A filter choke at a solar inverter's input has two windings, plus and minus, on one ring core of brittle metal ribbon. Two of this part, turned face to face, enclose the core before it is wound.

- Core: 30 mm outside, 20 mm bore, 15 mm high. It must not feel the wire's pull.
- Datum: the core's centre, with z along its axis. The two parts meet at z = 0.
- Windings: six turns each of 2.8 mm copper wire, pulled tight in one layer that builds 3.2 mm. They lie on either side of the plane y = 0, and their ends stay 2 mm from it.
- Insulation: 1,100 V between the windings, with at least 10 mm from one to the other along the part's surface.
- Support: the wound choke rests on a flat base at z = -11.7, through this part.
- Fire: self-extinguishing materials only.
- Volume: 80,000 a year.

Stiff 2.8 mm wire could crack the ribbon if it were wound straight onto it. The case is therefore a ring-shaped trough with walls of about 1 mm, and the core lies in it with 0.2 mm of radial play. The outer edges are rounded to 1.6 mm, so the wire is not bent over a sharp corner.

Along its axis the core has 0.4 mm of play, as each trough is 7.7 mm deep. Two troughs of 7.5 mm would just make its 15 mm, and a core slightly over height would hold the seam open and take the wire's pull itself. The floor is 0.8 mm thick, and the rounded corners beside it are 0.6 mm at their thinnest.

The windings' ends are only 4 mm apart. A partition along y = 0 runs across the eye and round the ring's section, and stands 3.2 mm proud of the trough. The way along the surface now climbs it and comes down again: 2 x 1.4 + 2 x 3.2 + 1.1 = 10.3 mm. The seam between the halves must be glued shut all along, on the rims of both walls as well as on the partition. The way through it is 4 mm across the partition, and only 2 x 1 = 2 mm through the walls and the core, as the metal ribbon conducts and its play lets it touch the outer wall on one side and the inner wall on the other.

The partition ends 11.7 mm from the middle plane, so it is also the foot that rests on the base.

Both halves are alike, and one open-and-shut mould makes them. Flame-retardant PA6 is tough enough for the pull of winding.

The model, in build123d:

```python
"""DC filter case. A partition all round the ring's section and across its eye makes the way from plus to minus 10 long."""

from build123d import *

DC_RING = (30, 20)
RING_H = 15
CASE_T, CASE_PLAY, CASE_R, PARTITION_T = 1, 0.2, 1.6, 1.3
FILTER_BUILD = 3.2
CASE_H = RING_H / 2 + CASE_T
CUT = Mode.SUBTRACT


def rounded(w, h, r, grow=0):
    """A rounded rectangle, slot or circle, grown all round."""
    w, h, r = w + 2 * grow, h + 2 * grow, max(r + grow, 0.2)
    with BuildSketch() as sketch:
        if 2 * r < min(w, h) - 0.01:
            RectangleRounded(w, h, r)
        elif w == h:
            Circle(w / 2)
        else:
            SlotOverall(max(w, h), min(w, h), rotation=90 * (h > w))
    return sketch.sketch


def tapered(sketch, z0, z1, slope=0):
    """A sketch extruded from z0 to z1, narrowing by the slope on its way."""
    with BuildPart() as block:
        extrude(Pos(0, 0, z0) * sketch, amount=abs(z1 - z0), dir=(0, 0, z1 - z0))
        if slope:
            draft(block.faces().filter_by(Plane.XY, reverse=True), Plane((0, 0, z0), z_dir=(0, 0, z1 - z0)), slope)
    return block.part


def drafted(w, h, r, z0, z1, slope=0, grow=0):
    """A rounded block from z0 to z1."""
    return tapered(rounded(w, h, r, grow), z0, z1, slope)


def turned(*profile):
    """A body of revolution about Z through the corners (radius, z); a third size rounds a corner."""
    with BuildPart() as body:
        with BuildSketch(Plane.XZ) as section:
            Polygon(*[corner[:2] for corner in profile], align=None)
            for radius, z, r in (corner for corner in profile if corner[2:]):
                fillet(section.vertices().sort_by_distance((radius, z))[0], r)
        revolve(axis=Axis.Z)
    return body.part


ring = DC_RING
partition = True

outer, inner, lean = ring[0] / 2 + CASE_PLAY, ring[1] / 2 - CASE_PLAY, 0.08
depth = RING_H / 2 + CASE_PLAY  # the seam closes on a core over height, too
with BuildPart() as case:
    add(turned((outer + CASE_T, 0), (outer + CASE_T - lean, CASE_H, CASE_R), (inner - CASE_T + lean, CASE_H, CASE_R), (inner - CASE_T, 0)))
    if partition:
        add(drafted(2 * (outer + CASE_T + FILTER_BUILD), PARTITION_T, 0.4, 0, CASE_H + FILTER_BUILD, 0.6))
    add(turned((inner - lean, 0), (inner, depth, CASE_PLAY), (outer, depth, CASE_PLAY), (outer + lean, 0)), mode=CUT)

result = case.part
```
